Two of these carry the front of a 12 kg robotic mower: 200,000 a year. Measure along the axle from the seat on the metal hub, outward positive.

- The hub has a 20 mm pilot reaching to -10.5 and a 43 mm flange outside the seat. Six 3.9 mm thread-forming screws pass through the flange on a 16 mm radius.
- A soft tyre will be moulded over the wheel. It is 248 mm across its tread and spans -19 to 17. It must stay on even if its bond fails.
- A cover of 97 mm radius fills the outer face from 14 to 17; the back of its sunk star reaches in to 7.5. Its three bosses end at 6 on an 89.5 mm radius; their 2.9 mm screws come from inside.
- The bearing housing, 37 mm across, reaches out to -12.

The wheel passes 8 N m at peak and takes a 660 N landing on the tread. It works in wet grass, sun and frost.

A solid disc of this size would be heavy and slow to cool, so the wheel is a frame of thin ribs in PP-GF30, moulded in one straight pull.

- **Centre.** A 3 mm web lies on the hub's flange. Behind it, six bosses take the screws. At 8 N m each carries 8 / (6 x 0.016) = 83 N across.
- **Spokes.** Six pairs of ribs, 3 mm thick and 24 mm deep, run to the rim, with a hoop at 60 mm radius tying them together.
- **Rim.** Two walls, at about 95 and 110 mm radius, are joined by a 3 mm web at the outer face and by 24 cross ribs. This ribbed channel spreads a landing over several spokes.
- **Tyre keys.** The rim's web has 24 holes, 5 mm wide at the face and 7 mm behind. The tyre material fills them and locks.

Pads between the ribs of three spoke pairs carry the cover screws. The gate sits on the rim, where the tyre hides its mark.

The model, in CadQuery:

```python
"""Front wheel. z runs outward along the axle from the mower's centre line; the seat on the metal hub is at z = 171."""

import math
import cadquery as cq

BIG, SMALL = (3.9, 3.1, 4.4, 8), (2.9, 2.3, 3.3, 6)  # thread-forming screws: thread, pilot, clearance hole, boss
TYRE_IN = 152
TYRE_OUT = 188
RIM_R = 112
COVER_R = 97
LUGS = 24
SPOKES = 6
SPOKE_TOP = 177
COVER_SCREW_R = 89.5
HUB_X = 160.5
HUB_END = 174
WHEEL_HUB = (20, 43, 3)
WHEEL_HUB_SCREW_R = 16
TYRE_KEY_R, TYRE_KEY = 103, (5, 7)  # the tyre is moulded through a ring of holes in the rim, which widen inward
WHEEL_FACE = HUB_END - WHEEL_HUB[2]


def revolved(*points):
    """A half section (r, z), turned about Z."""
    return cq.Workplane("XZ").polyline(list(points)).close().revolve(360, (0, 0, 0), (0, 1, 0))


def turned(body, count, start=0.0):
    solid = body.val()
    return cq.Workplane("XY").newObject(
        [solid.rotate(cq.Vector(0, 0, 0), cq.Vector(0, 0, 1), start + 360 * k / count) for k in range(count)]
    )


# Spokes, hoop and hub behind the cover
face = TYRE_OUT - 3


def rib(x0, y0, x1, y1, top, bottom, thick=3):
    """An upright rib that narrows by its draft from top to bottom."""
    length = math.hypot(x1 - x0, y1 - y0)
    narrowing = 2 * (top - bottom) * math.tan(math.radians(0.7))
    plane = cq.Plane(((x0 + x1) / 2, (y0 + y1) / 2, top), (x1 - x0, y1 - y0, 0), (0, 0, 1))
    return (
        cq.Workplane(plane)
        .rect(length, thick)
        .workplane(offset=bottom - top)
        .rect(length - narrowing, thick - narrowing)
        .loft(ruled=True)
    )


rim = revolved(
    (RIM_R - 0.2, face), (RIM_R, SPOKE_TOP), (RIM_R - 0.4, TYRE_IN), (RIM_R - 3, TYRE_IN),
    (RIM_R - 3.5, face - 3), (COVER_R + 0.4, face - 3), (COVER_R - 0.1, TYRE_IN),
    (COVER_R - 2.7, TYRE_IN), (COVER_R - 3.2, SPOKE_TOP), (COVER_R - 3, face),
)

bore, web = WHEEL_HUB[0] / 2 + 0.1, WHEEL_FACE - 3
hub = revolved(
    (bore + 0.5, WHEEL_FACE), (24, WHEEL_FACE), (24.2, SPOKE_TOP), (27.3, SPOKE_TOP), (26.9, TYRE_IN),
    (24.4, TYRE_IN), (24, web), (bore, web), (bore, WHEEL_FACE - 0.5),
)

boss_r, boss_height = (BIG[3] + 0.2) / 2, web + 1 - HUB_X
boss = cq.Workplane(
    obj=cq.Solid.makeCone(
        boss_r,
        boss_r - boss_height * math.tan(math.radians(0.6)),
        boss_height,
        cq.Vector(WHEEL_HUB_SCREW_R, 0, web + 1),
        cq.Vector(0, 0, -1),
    )
)

hoop = revolved((58.5, SPOKE_TOP), (58.8, TYRE_IN + 6), (61.2, TYRE_IN + 6), (61.5, SPOKE_TOP))

cover_seat = (
    cq.Workplane("XY")
    .box(COVER_R - 2 - 78, 14, 3, centered=(False, True, False))
    .translate((78, 0, SPOKE_TOP - 3))
)

wheel = (
    rim.union(hub)
    .union(turned(boss, SPOKES))
    .union(hoop)
    .union(turned(rib(24.7, -7, COVER_R - 2, -7, SPOKE_TOP, TYRE_IN + 1), SPOKES))
    .union(turned(rib(24.7, 7, COVER_R - 2, 7, SPOKE_TOP, TYRE_IN + 1), SPOKES))
    .union(turned(rib(WHEEL_HUB_SCREW_R + 3, 0, 25.5, 0, web + 1, HUB_X + 1, 2.4), SPOKES))
    .union(turned(rib(COVER_R - 1, 0, RIM_R - 2, 0, face - 1, TYRE_IN + 1, 2.6), LUGS, 180 / LUGS))
    .union(turned(rib(42, -7, 42, 7, SPOKE_TOP, TYRE_IN + 4, 2.4), SPOKES))
    .union(turned(rib(78, -7, 78, 7, SPOKE_TOP, TYRE_IN + 4, 2.4), SPOKES))
    .union(turned(cover_seat, 3))
)

hub_pilots = (
    cq.Workplane("XY", origin=(0, 0, HUB_X))
    .polarArray(WHEEL_HUB_SCREW_R, 0, 360, SPOKES)
    .circle(BIG[1] / 2)
    .extrude(WHEEL_FACE - HUB_X)
)

neck, head = (d / 2 for d in TYRE_KEY)
tyre_key = revolved((0, face), (neck, face), (head, face - 1.8), (head, face - 3), (0, face - 3))

cover_holes = (
    cq.Workplane("XY", origin=(0, 0, SPOKE_TOP - 4))
    .polarArray(COVER_SCREW_R, 0, 360, 3)
    .circle(SMALL[2] / 2)
    .extrude(5)
)

wheel = (
    wheel.cut(hub_pilots)
    .cut(turned(tyre_key.translate((TYRE_KEY_R, 0, 0)), LUGS))
    .cut(cover_holes)
)

result = wheel
```
